Handle body of a paint roller frame that clamps on a spray tube. Datum: tube axis and handle front; X right, Y back, Z up, in mm.

- Tube: 16 diameter, flats 13 apart facing up and down, ring grooves 1.5 deep at 3 pitch. It enters from the left.
- Two 12 mm bars at X 6 and 26, Z 26, with flats 8 apart over Y 0 to 45 and round ends to 48. They bring 28 N m.
- Two M6 bolts at X 16, Y 9 and 36, 3300 N each, press a steel plate 32 × 44 × 3 onto the bars and reach down to Z 13 into a tapped plate 25 × 39 × 4, which spans X 7 to 32.
- Latch: fills Y 68 to 176, turns on 3 mm pins at X −6.5, Z 9.8. A finger at each end clicks into the body with a pip at X 12.6, Z −3.
- Door: three hooks 15 wide at Y 78.5, 122 and 165.5; toes from X −5.35 to −2.35, up to Z −9.5. It presses the tube through two saddles 16 wide at Y 100.25 and 143.75, with 250 N when its nylon is wet and 370 N when dry.
- Grip 45 across at most; length 250 at most.
- Rinsed daily; 20,000 a year.

So many seats in one body point to a moulding, and the loads to 30% glass-filled nylon. The channel opens to the left along the mould's pull. Its seat is 16.2 mm across with flats 13.2 mm apart, and holds the tube over 132 mm. The jaws above and below are part of the body, so the bars' 28 N m bears mainly on them and not on the door. Four pointed ribs near the rear drop into the tube's grooves and stop it sliding.

On top, a pad carries the bars on a 3 mm bed. A slot beneath takes the tapped plate from the side and keeps it from turning, so that the bolts squeeze the bed between metal faces. The collars at both ends of the latch's gap hold its pins in 11 mm bosses. Three slots, 19 mm wide, let the hooks reach behind an upright lip. The body is 196 mm long, 37 mm across the collars and 36 mm between them.

The model, in FreeCAD:

```python
"""Sleeve."""

import FreeCAD as App
import Part
from FreeCAD import Vector
from math import atan2, cos, pi, radians, sin, sqrt, tan

DRAFT, GAP = 0.6, 0.3
CLEAR_D = 6.6
ROD_D = 12
ROD_X = 10
NECK_FLAT = 45
NECK_AF = 8
ROD_IN = 48
BOLT_PITCH = 27
NUT_L = 39
NUT_T = 4
NUT_EDGE = 9
HANDLE_L, GRIP_R, COLLAR_R, TAIL_TAPER, MOUTH_R, TAIL_MOUTH_R = 196, 18, 18.5, 2, 14.5, 14
GRIP_FROM = 68
LATCH_TAB = 18
DOOR_TAB = 27
GRIP_L = 3 * LATCH_TAB + 2 * DOOR_TAB
GRIP_MID, GRIP_TO = GRIP_FROM + GRIP_L / 2, GRIP_FROM + GRIP_L
TAB_Y = [GRIP_MID + side * (LATCH_TAB + DOOR_TAB) / 2 for side in (-1, 1)]
OPENING = 8.3
PAD_X, PAD_Z, PAD_W, PAD_L, PAD_TOP, PAD_CORNER = 16, 26, 39, 50, 29, 4
PAD_SLANT, BLEND_L, BLEND_H, RIM_W, RIM_H = 47, 12, 3, 2, 1
WALL, SHELL, RIB, BULKHEAD, SEAT_L = 3, 2.5, 2, 4, 12
TUBE_D, TUBE_AF, TUBE_PLAY = 16, 13, 0.2  # the spray kit's own clamp extension with its two flats
LOCK_RIBS, LOCK_PITCH, LOCK_T, LOCK_CREST = 4, 3, 2.4, 0.4  # pointed ribs that find the tube's V grooves, which are as deep as its flats
BAY, SCOOP_L, SCOOP_H, LATCH_SEAT = 16, 32, 9, 4.5  # coring; the thumb's way under the latch; the latch's stop
NOTCH_Z, NOTCH_W, NOTCH_H, NOTCH_LAND, HOOK_ROOM = -8.1, 19, 5.2, 10.5, 1
JAW_X, LIP_X, LIP_Z, LIP_BEVEL = -9, -5.5, -12.9, 2.7  # the lower jaw's edge, and the upright back of its lip
SHELF = [(0, 6), (0, 9.9), (-6, 9.9), (-9.6, 8), (-9.6, 6)]  # the door's knuckles land on it when the latch is open, and under overload
LATCH_BOW = 1.3
LATCH_LAND = 8
CLICK_W = 2.6
PIP = (12.6, -3)
PIN_D = 3
BOSS_D = 11
LATCH_PIN, DOOR_PIN = (-6.5, 9.8), (-3, 14.7)  # shut on the tube, the door pulls 13 degrees past centre and holds the latch on its seat
VAULT, VAULT_R = (-1.5, 6.5), 9.8  # the front mouth is higher under the pad, which leaves room for the pin driver
SEAT_R, FLAT = (TUBE_D + TUBE_PLAY) / 2, (TUBE_AF + TUBE_PLAY) / 2
BAY_Y = [GRIP_MID + side * (SCOOP_L / 2 + RIB + (i + 0.5) * BAY) for side in (-1, 1) for i in (0, 1)]
NOTCH_Y = [GRIP_MID + i * (GRIP_L - NOTCH_W - RIB) / 4 for i in range(-2, 3)]
HOOK_Y, SADDLE_Y = NOTCH_Y[::2], NOTCH_Y[1::2]
PAD_FLOOR, BOLT_MID = PAD_Z - NECK_AF / 2, NECK_FLAT / 2
PAD_UNDER, BOLT_Y = PAD_FLOOR - WALL, [BOLT_MID - BOLT_PITCH / 2, BOLT_MID + BOLT_PITCH / 2]
SLOPE = tan(radians(DRAFT))


def across(y):
    """The handle's cross-section at y, seen from the front: X to the right, Z up."""
    return App.Placement(Vector(0, y, 0), App.Rotation(Vector(1, 0, 0), 90))


def side(x):
    """The handle's lengthwise section at x: Y to the right, Z up."""
    return App.Placement(Vector(x, 0, 0), App.Rotation(Vector(1, 1, 1), 120))


def level(z):
    """The handle's plan at height z."""
    return App.Placement(Vector(0, 0, z), App.Rotation())


def bar(points, y, length):
    """A polygon of the cross-section, extruded along the handle from y."""
    corners = [Vector(x, y, z) for x, z in points]
    return Part.Face(Part.makePolygon(corners + corners[:1])).extrude(Vector(0, length, 0))


def rod(radius, y, length, x=0, z=0):
    """A cylinder along the handle from y."""
    return Part.makeCylinder(radius, length, Vector(x, y, z), Vector(0, 1, 0))


def outline(points, z, radii):
    """A closed wire at height z, each corner rounded to its own radius; 0 leaves it sharp."""
    points = [Vector(x, y, z) for x, y in points]
    corners = []
    for i, (point, radius) in enumerate(zip(points, radii)):
        if not radius:
            corners.append([point])
            continue
        before = (points[i - 1] - point).normalize()
        after = (points[(i + 1) % len(points)] - point).normalize()
        half = before.getAngle(after) / 2
        setback = radius / tan(half)
        inward = (before + after).normalize()
        corners.append(
            [point + before * setback, point + inward * (radius / sin(half) - radius), point + after * setback]
        )
    edges = []
    for i, corner in enumerate(corners):
        edges.append(Part.LineSegment(corners[i - 1][-1], corner[0]).toShape())
        if len(corner) == 3:
            edges.append(Part.Arc(*corner).toShape())
    return Part.Wire(edges)


def drafted(base, spots, width, height, length, taper=DRAFT, corner=0, turn=0):
    """Rectangles centred on the spots of a workplane, extruded; a positive taper narrows them, a negative one widens them."""
    ends = []
    for z, grow in ((0, 0), (length, -abs(length) * tan(radians(taper)))):
        x, y = width / 2 + grow, height / 2 + grow
        radius = corner + grow if corner else 0
        ends.append(outline([(-x, -y), (x, -y), (x, y), (-x, y)], z, [radius] * 4))
    block = Part.makeLoft(ends, True, True)
    blocks = []
    for x, y in spots:
        placed = block.copy()
        placed.Placement = base * App.Placement(Vector(x, y, 0), App.Rotation(Vector(0, 0, 1), turn))
        blocks.append(placed)
    return Part.makeCompound(blocks)


def barrel(radius):
    """The handle's round body along Y; behind the latch it tapers."""
    start, edge = GRIP_TO + 2, 1
    tail = HANDLE_L - start
    bow = (TAIL_TAPER**2 + tail**2) / (2 * TAIL_TAPER)  # the radius of the taper's arc
    middle = radius - bow
    reach = sqrt((bow - edge) ** 2 - (tail - edge) ** 2)
    stretch = bow / (bow - edge)
    sweep = atan2(tail - edge, reach)
    half = (sweep + pi / 2) / 2
    foot = Vector(radius, start, 0)
    shoulder = Vector(middle + reach * stretch, start + (tail - edge) * stretch, 0)
    end = Vector(middle + reach, HANDLE_L, 0)
    straight = Part.makePolygon([end, Vector(0, HANDLE_L, 0), Vector(0, 0, 0), Vector(radius, 0, 0), foot])
    taper = Part.Arc(foot, Vector(middle + bow * cos(sweep / 2), start + bow * sin(sweep / 2), 0), shoulder)
    rounding = Part.Arc(
        shoulder, Vector(middle + reach + edge * cos(half), HANDLE_L - edge + edge * sin(half), 0), end
    )
    profile = Part.Wire(straight.Edges + [taper.toShape(), rounding.toShape()])
    return Part.Face(profile).revolve(Vector(0, 0, 0), Vector(0, 1, 0), 360)


def mouth(rear):
    """One end of the sleeve, hollow round the end of the tube's seat and the boss of that end's pivot pin."""
    face, collar, inward = (HANDLE_L, GRIP_TO, -1) if rear else (0, GRIP_FROM, 1)
    floor, boss = collar - inward * BULKHEAD, collar - inward * SEAT_L

    def cone(centre, y, radius, length, taper):
        end = radius - length * tan(radians(taper))
        return Part.makeCone(radius, end, length, Vector(centre[0], y, centre[1]), Vector(0, inward, 0))

    room = cone((0, 0), face, TAIL_MOUTH_R if rear else MOUTH_R, abs(floor - face), DRAFT)
    if not rear:
        room = room.fuse(cone(VAULT, face, VAULT_R, abs(boss - face), DRAFT))
    for centre, radius in (((0, 0), SEAT_R + SHELL), (LATCH_PIN, BOSS_D / 2)):
        room = room.cut(cone(centre, boss, radius, SEAT_L, -2 * DRAFT))
    lead = 0.5 if rear else PIN_D / 2  # a funnel leads the pin in
    pin = Part.makeCylinder(
        PIN_D / 2, SEAT_L + GAP, Vector(LATCH_PIN[0], boss, LATCH_PIN[1]), Vector(0, inward, 0)
    )
    return room.fuse(pin).fuse(cone(LATCH_PIN, boss, PIN_D / 2 + lead, lead, 45))


def pad():
    """The bracket on the sleeve: a bed for the yoke arms, walled behind and to the right."""
    left, right, rim = PAD_X - PAD_W / 2, PAD_X + PAD_W / 2, PAD_X + ROD_X + ROD_D / 2 + 0.2
    slant = radians(PAD_SLANT)
    section = [
        (0, 0),
        ((COLLAR_R - 0.1) * cos(slant), -(COLLAR_R - 0.1) * sin(slant)),
        (right + 1, PAD_UNDER),
        (right + 1, PAD_TOP),
        (left + WALL + 0.5, PAD_TOP),
        (left + WALL, PAD_FLOOR + RIM_H),
        (left + 0.6, PAD_FLOOR + RIM_H),
        (left - 0.5, COLLAR_R - 1),
    ]
    corner = Vector(left + WALL + 0.5, (PAD_L + BLEND_L) / 2, PAD_TOP)
    prism = bar(section, 0, PAD_L + BLEND_L)
    nearest = min(prism.Edges, key=lambda edge: (edge.CenterOfMass - corner).Length)
    prism = prism.makeFillet(ROD_D / 2 - 1, [nearest])

    plans = []
    skew = PAD_W * SLOPE / (PAD_W + 1)
    for depth in (0, PAD_TOP + COLLAR_R):
        grow = depth * SLOPE
        plan = [
            (left - 1 - grow, -1 - grow),
            (right + grow, -1 - grow),
            (right + grow, PAD_L - PAD_W * SLOPE + grow * (1 - skew)),
            (left - 1 - grow, PAD_L + grow * (1 + skew)),
        ]
        plans.append(outline(plan, PAD_TOP - depth, [0, 0, PAD_CORNER + grow, PAD_CORNER + grow]))
    block = prism.common(Part.makeLoft(plans, True, True))

    rings = []
    for y, swell in ((PAD_L - 1, BLEND_H), (PAD_L + BLEND_L / 3, BLEND_H * 0.45), (PAD_L + BLEND_L - 1, 0)):
        ring = Part.Wire(Part.makeCircle(COLLAR_R - 0.3 + swell * 0.3))
        ring.Placement = across(y) * App.Placement(
            Vector(swell * 0.6, swell * 0.4, 0), App.Rotation(Vector(0, 0, 1), 180)
        )
        rings.append(ring)
    block = block.fuse(Part.makeLoft(rings, True, False, False, 8).common(prism))

    bed = level(PAD_FLOOR)
    bed_w = rim - left - RIM_W - 0.6
    block = block.cut(drafted(bed, [(rim - bed_w / 2, ROD_IN - PAD_L / 2)], bed_w, PAD_L, ROD_D, -DRAFT))

    # The ridge between the yoke arms leaves the bolts free
    ridge_w, ridge_l, gap = 2 * ROD_X - ROD_D - GAP, NECK_FLAT - 2, CLEAR_D + 2
    end_l = (ridge_l - BOLT_PITCH - gap) / 2
    end_y = (ridge_l - end_l) / 2
    block = block.fuse(drafted(bed, [(PAD_X, BOLT_MID)], ridge_w, BOLT_PITCH - gap, 2 * RIM_H))
    block = block.fuse(
        drafted(bed, [(PAD_X, BOLT_MID - end_y), (PAD_X, BOLT_MID + end_y)], ridge_w, end_l, 2 * RIM_H)
    )

    # a groove cores the bed where it meets the barrel
    block = block.cut(drafted(bed, [(PAD_X - ROD_X - ROD_D / 3, BOLT_MID + 1)], RIB, NECK_FLAT, -RIB))

    # the yoke arms' round ends drop in behind the bed
    for x in (PAD_X - ROD_X, PAD_X + ROD_X):
        block = block.cut(rod(ROD_D / 2 + 0.1, NECK_FLAT, ROD_IN - NECK_FLAT, x, PAD_Z))
    return block


def nut_pockets():
    # A slot takes the nut plate from the side; four pockets core the pad below it, and the ribs between them carry the plate
    length = NUT_L + GAP
    width = (length - 2 * SHELL) / 3
    start = side(PAD_X - NUT_EDGE)
    spots = [(BOLT_MID + i * (width + SHELL), PAD_UNDER - 1 - GRIP_R) for i in (-1, 0, 1)]
    last = [(PAD_L - WALL - SHELL / 2, PAD_UNDER - 2 - GRIP_R)]
    slot = [(BOLT_MID, PAD_UNDER - (NUT_EDGE + 0.1) * SLOPE - (NUT_T + 0.2) / 2)]
    below = Part.makeBox(
        GRIP_R, PAD_L, 2 * COLLAR_R, Vector(PAD_X - NUT_EDGE + RIB - GRIP_R, 0, -2 * COLLAR_R)
    )
    return (
        drafted(start, spots, width, 2 * GRIP_R, PAD_W, -DRAFT)
        .fuse(drafted(start, last, SHELL, 2 * GRIP_R, PAD_W, -DRAFT))
        .cut(rod(COLLAR_R - 1, 0, PAD_L))
        .cut(below)
        .fuse(drafted(side(PAD_X - NUT_EDGE - 0.1), slot, length, NUT_T + 0.2, PAD_W, -DRAFT))
    )


def bays():
    # Coring behind the tube's seat, and under the floor between the notches, where the saddles drop in as the latch opens
    jaw = side(JAW_X - 1)
    inside = rod(GRIP_R - WALL, 0, HANDLE_L).fuse(
        Part.makeBox(2 * GRIP_R, HANDLE_L, 2 * GRIP_R, Vector(-2 * GRIP_R, 0, -GRIP_R))
    )
    return (
        drafted(side(0), [(y, -FLAT / 2) for y in BAY_Y], BAY - RIB, FLAT - 0.2, GRIP_R)
        .fuse(
            drafted(jaw, [(y, NOTCH_Z - NOTCH_H / 2) for y in SADDLE_Y], NOTCH_W, NOTCH_H, 2 * GRIP_R, corner=1.5)
        )
        .fuse(drafted(jaw, [(y, NOTCH_Z) for y in SADDLE_Y], NOTCH_W, NOTCH_H, -JAW_X - 1))
        .common(inside)
    )


def notches():
    # Three slots run through under the floor; each ends in the lip's upright back, and lets wash water out
    spots = [(y, NOTCH_Z - NOTCH_H / 2) for y in HOOK_Y]
    return drafted(side(LIP_X), spots, NOTCH_W, NOTCH_H, 2 * GRIP_R, -DRAFT, corner=1)


def hook_rooms():
    # The jaw is cut away under each lip, so that the hook can drop and swing out
    under = [
        (JAW_X - 1, LIP_Z + LIP_BEVEL + 1),
        (JAW_X - 1, -GRIP_R - 1),
        (HOOK_ROOM + 1, -GRIP_R - 1),
        (HOOK_ROOM + 1, LIP_Z - 0.1),
        (JAW_X + LIP_BEVEL, LIP_Z),
    ]
    rooms = drafted(side(HOOK_ROOM), [(y, LIP_Z) for y in HOOK_Y], NOTCH_W - RIB, GRIP_R, -GRIP_R, -DRAFT)
    return rooms.common(bar(under, 0, HANDLE_L))


def lock_ribs():
    """The ribs that keep the handle from sliding along the tube."""
    height, foot = SEAT_R - FLAT, SEAT_R + 0.1
    ribs = []
    for i in range(LOCK_RIBS):
        y = GRIP_TO + SEAT_L / 2 + (i - (LOCK_RIBS - 1) / 2) * LOCK_PITCH
        profile = Part.makePolygon(
            [
                Vector(foot, y - LOCK_T / 2, 0),
                Vector(foot, y + LOCK_T / 2, 0),
                Vector(foot - height, y + LOCK_CREST / 2, 0),
                Vector(foot - height, y - LOCK_CREST / 2, 0),
                Vector(foot, y - LOCK_T / 2, 0),
            ]
        )
        ribs.append(Part.Face(profile).revolve(Vector(0, 0, 0), Vector(0, 1, 0), 360))
    half = Part.makeBox(COLLAR_R, 2 * HANDLE_L, 2 * COLLAR_R, Vector(1, -HANDLE_L, -COLLAR_R))
    return Part.makeCompound(ribs).common(half)


sleeve = barrel(COLLAR_R).fuse(pad()).cut(nut_pockets())
for y in BOLT_Y:
    sleeve = sleeve.cut(Part.makeCylinder(CLEAR_D / 2, ROD_D, Vector(PAD_X, y, PAD_UNDER - 0.5)))

# Between the collars the sleeve is cut back for the door and the latch
for reach in (COLLAR_R + 1, -COLLAR_R - 1):
    sleeve = sleeve.cut(drafted(side(0), [(GRIP_MID, 0)], GRIP_L, 3 * GRIP_R, reach, -DRAFT))
jaw = [
    (JAW_X, 0),
    (JAW_X, LIP_Z + LIP_BEVEL + 0.2),
    (JAW_X + WALL, -GRIP_R - 1),
    (GRIP_R + 1, -GRIP_R - 1),
    (GRIP_R + 1, LATCH_SEAT - 4 * SLOPE),
    (0, LATCH_SEAT + 15 * SLOPE),
]
grip = (
    rod(GRIP_R, GRIP_FROM - 1, GRIP_L + 2)
    .common(bar(jaw, GRIP_FROM - 1, GRIP_L + 2))
    .fuse(rod(SEAT_R + SHELL, GRIP_FROM - 1, GRIP_L + 2))
    .cut(
        Part.makeBox(
            GRIP_R, GRIP_L + 2, 2 * GRIP_R, Vector(DOOR_PIN[0] / 2 - GRIP_R, GRIP_FROM - 1, -FLAT)
        )
    )
)
sleeve = sleeve.fuse(grip)
for y in TAB_Y:
    sleeve = sleeve.fuse(bar(SHELF, y - DOOR_TAB / 2 + 1, DOOR_TAB - 2))

# a blunt edge at the slots' far end
wide = (NOTCH_W - RIB) / 2
narrow = wide - GRIP_R / 2 * tan(radians(2 * DRAFT))
for y in HOOK_Y:
    land = [
        (NOTCH_LAND, y - narrow),
        (NOTCH_LAND + GRIP_R / 2, y - wide),
        (NOTCH_LAND + GRIP_R / 2, y + wide),
        (NOTCH_LAND, y + narrow),
    ]
    sleeve = sleeve.cut(Part.Face(outline(land, LIP_Z, [1.5] * 4)).extrude(Vector(0, 0, -GRIP_R)))

scoop, middle = side(SEAT_R + SHELL + GAP), [(GRIP_MID, LATCH_SEAT)]
sleeve = sleeve.cut(drafted(scoop, middle, SCOOP_L, 2 * SCOOP_H, GRIP_R, -2 * DRAFT, corner=SCOOP_H - 2))
sleeve = sleeve.cut(
    drafted(scoop, middle, GRIP_L - 2 * LATCH_LAND, 2 * LATCH_BOW, GRIP_R, -2 * DRAFT, corner=1)
)

# room for each of the latch's fingers, and a groove for its pip
click = side(SEAT_R + SHELL + 0.1)
for end, inward in ((GRIP_FROM, 1), (GRIP_TO, -1)):
    finger = [(end + inward * (WALL / 2 - 0.2), PIP[1] + LATCH_SEAT)]
    sleeve = sleeve.cut(drafted(click, finger, WALL + 0.2, 2 * LATCH_SEAT + CLICK_W + 1, GRIP_R, -DRAFT))
    groove = [(end + inward * GAP, PIP[1])]
    sleeve = sleeve.cut(drafted(click, groove, CLICK_W / sqrt(2), CLICK_W / sqrt(2), GRIP_R, -DRAFT, turn=45))

# The channel with its two flats; its edges flare to let the door swing
flats = [
    (-20, -FLAT - 20 * SLOPE),
    (20, -FLAT + 20 * SLOPE),
    (20, FLAT - 20 * SLOPE),
    (-20, FLAT + 20 * SLOPE),
]
flare = [
    (JAW_X + 0.5, 0),
    (JAW_X - 2.5, OPENING),
    (-GRIP_R - 1, OPENING + 0.1),
    (-GRIP_R - 1, -GRIP_R / 2),
    (JAW_X - 4.5, -FLAT - 7),
    (JAW_X + 0.2, -FLAT + 0.1),
]
channel = (
    rod(SEAT_R, 0, HANDLE_L)
    .fuse(Part.makeBox(2 * GRIP_R + 4, HANDLE_L, 2 * GRIP_R, Vector(-2 * GRIP_R - 4, 0, -GRIP_R)))
    .common(bar(flats, 0, HANDLE_L))
    .fuse(bar(flare, 0, HANDLE_L))
)
sleeve = sleeve.cut(channel)
for hollow in (bays(), notches(), hook_rooms(), mouth(False), mouth(True)):
    sleeve = sleeve.cut(hollow)

result = sleeve.fuse(lock_ribs()).removeSplitter()
Part.show(result)
```
